A small battery charger is closed from below by this floor, 500 a year. The case above is 28 × 32 mm with 2 mm corners and 1.5 mm walls, and is fixed to the socket by four M2 screws that pass right through it on 23 × 27 mm. In one long wall, 2.5 mm from the middle, an open notch 4.2 mm wide at the top reaches 6.0 mm above the joint; a rubber lead sleeve 3.1 mm high sits in it and has to be squeezed to 2.8 mm to grip the lead, and the circuits inside can get hot in a fault.

A fault inside is the reason for flame-rated PC-ABS. The base is injection moulded and welded to its case, so the four M2 screws only hold the charger to the socket. The weld is ultrasonic, and a flat joint face would give it no place to start melting. A ridge 0.4 mm high with a 60° point, the energy director, therefore runs all round, 0.75 mm inside the edge and so along the middle of the case's wall. It is broken only at the notch, and stops 0.5 mm short of it on either side, so that the mould needs no sliver of steel between ridge and tongue.

The floor is a plate 1.2 mm thick with the case's outline. Four 2.2 mm holes continue those of the case.

Two ribs, 18.3 mm long and 1 mm high, stand just inside the end walls and locate the base for welding: lengthwise between those walls, and across its width between the case's screw posts, whose faces lie 9.3 mm from the middle. The ribs' ends stop 0.15 mm short of the posts; ribs of 12 mm would stop 3.3 mm short, and nothing would hold the base across its width. While the base still rests on its unmelted ridge, the ribs already reach 0.6 mm into the case.

The lead needs more. A tongue rises into the notch to 3.2 mm, which leaves 2.8 mm under the notch's top at 6.0 mm. Closing the base therefore squeezes the sleeve by 0.3 mm and shuts the opening below it, without a separate clamp. The tongue's sides lean by 4° like the notch's and stay about 0.05 mm clear, so it slides in without scraping.

All features stand straight up from the plate, so a plain two-part mould is enough.

CAD program (build123d, mm):

```python
"""Charger base. Shuts the board in; two ribs locate it both ways, a ridge starts its weld, and a tongue presses the lead's sleeve into the notch."""

import math
from build123d import *

DRAFT = 1.0
SHUT_OFF = 4.0
CLEAR = {1.6: 1.8, 2: 2.2, 2.5: 2.9, 3: 3.4}
LIP = (0.9, 1.0)
CHARGER = (28.0, 32.0, 8.5)
CHARGER_HOLES = (23.0, 27.0)


def turned(point, degrees, about=(0, 0)):
    c, s = math.cos(math.radians(degrees)), math.sin(math.radians(degrees))
    return (about[0] + c * point[0] - s * point[1], about[1] + s * point[0] + c * point[1])


def bearing_of(a, b):
    return math.degrees(math.atan2(b[1] - a[1], b[0] - a[0]))


def belt(*circles):
    """The face inside a belt laid anticlockwise round circles (x, y, r); a negative r is a hollow, 0 a corner."""
    ways = [bearing_of(a, b) - math.degrees(math.acos((a[2] - b[2]) / math.dist(a[:2], b[:2]))) for a, b in zip(circles, circles[1:] + circles[:1])]
    on = lambda c, way: turned((c[2], 0), way, c)
    edges = []
    for k, c in enumerate(circles):
        sweep = (ways[k] - ways[k - 1]) % 360 - 360 * (c[2] < 0)
        if c[2]:
            edges.append(Edge.make_three_point_arc(on(c, ways[k - 1]), on(c, ways[k - 1] + sweep / 2), on(c, ways[k])))
        edges.append(Edge.make_line(on(c, ways[k]), on(circles[(k + 1) % len(circles)], ways[k])))
    return Face(Wire(edges))


def rounded_box(x0, x1, y0, y1, r):
    return belt((x1 - r, y0 + r, r), (x1 - r, y1 - r, r), (x0 + r, y1 - r, r), (x0 + r, y0 + r, r))


def across(face, half, start=None):
    """A side profile (y, z) drawn along x, from -half (or start) to half."""
    start = -half if start is None else start
    return Solid.extrude(Plane.YZ.offset(start) * face, (half - start, 0, 0))


def rod(a, b, d, end_d=None):
    way = Vector(b) - Vector(a)
    at = Plane(Vector(a), z_dir=way)
    return Solid.make_cylinder(d / 2, way.length, at) if end_d is None else Solid.make_cone(d / 2, end_d / 2, way.length, at)


def drafted(outline, z0, z1, r=0.0):
    """A block with draft that narrows from z0 to z1; outline(inset) gives its plan, r rounds its far edge."""
    slope = math.tan(math.radians(DRAFT))
    block = Solid.make_loft([(Plane.XY.offset(z) * outline(abs(z - z0) * slope)).outer_wire() for z in (z0, z1)], ruled=True)
    return block.fillet(r, block.faces().sort_by(Axis.Z)[-1 if z1 > z0 else 0].edges()) if r else block


def box_plan(size, r, inset=0.0, at=(0, 0)):
    x, y = size[0] / 2 - inset, size[1] / 2 - inset
    return lambda more=0.0: rounded_box(at[0] - x + more, at[0] + x - more, at[1] - y + more, at[1] + y - more, max(r - inset - more, 0.2))


def lead_notch(y, wide, top, low):
    """Through a case's wall along x, open to its rim; its sides lean for the mould's shut-off."""
    half, more = wide / 2, (top - low) * math.tan(math.radians(SHUT_OFF))
    return across(Face(Wire.make_polygon([(y - half - more, low), (y + half + more, low), (y + half, top), (y - half, top)])), 20, 10)


CHARGER_CORNERS = [(x * CHARGER_HOLES[0] / 2, y * CHARGER_HOLES[1] / 2) for x in (-1, 1) for y in (-1, 1)]
CHARGER_LEAD_Y, CHARGER_LEAD_Z, CHARGER_WALL, CHARGER_FLOOR = 2.5, 4.6, 1.5, 1.2
CHARGER_NOTCH = (4.2, 2.8)
WELD_RIDGE = (0.75, 0.4)  # inside the edge, high


def charger_notch():
    return lead_notch(CHARGER_LEAD_Y, CHARGER_NOTCH[0], CHARGER_LEAD_Z + CHARGER_NOTCH[1] / 2, -1)


def weld_ridge():
    """The energy director: a 60 degree point round the joint face, as four corners and four sides. It melts in the weld."""
    inset, high = WELD_RIDGE
    half, r = high * math.tan(math.radians(30)), 2 - inset
    section = Face(Wire.make_polygon([(r - half, 0, 0), (r + half, 0, 0), (r, 0, high)]))
    pieces = []
    for k in range(4):
        x, y = [size / 2 - 2 for size in CHARGER[:2]][:: (1, -1)[k % 2]]
        pieces += [piece.moved(Rot(0, 0, 90 * k) * Pos(x, y, 0)) for piece in (Solid.revolve(section, 90, Axis.Z), Solid.extrude(section, (0, -2 * y, 0)))]
    return pieces


wide, long, _ = CHARGER
with BuildPart() as base:
    add(drafted(box_plan(CHARGER, 2), 0, -CHARGER_FLOOR))
    add(weld_ridge())
    add(lead_notch(CHARGER_LEAD_Y, CHARGER_NOTCH[0] + 1, CHARGER_LEAD_Z + CHARGER_NOTCH[1] / 2, 0), mode=Mode.SUBTRACT)  # breaks the ridge, 0.5 clear of the notch
    add([drafted(box_plan((18.3, LIP[0]), 0.3, at=(0, end * (long / 2 - CHARGER_WALL - 0.15 - LIP[0] / 2))), 0, LIP[1]) for end in (1, -1)])  # they end 0.15 short of the case's screw posts
    tongue = box_plan((CHARGER_WALL - 0.2, 2 * CHARGER_NOTCH[0]), 0.3, at=((wide - CHARGER_WALL) / 2 - 0.05, CHARGER_LEAD_Y))
    add(drafted(tongue, 0, CHARGER_LEAD_Z - CHARGER_NOTCH[1] / 2) & charger_notch().moved(Pos(0, 0, -0.8)))
    add([rod((x, y, 0.5), (x, y, -2), CLEAR[2], CLEAR[2] + 0.1) for x, y in CHARGER_CORNERS], mode=Mode.SUBTRACT)

result = base.part
```
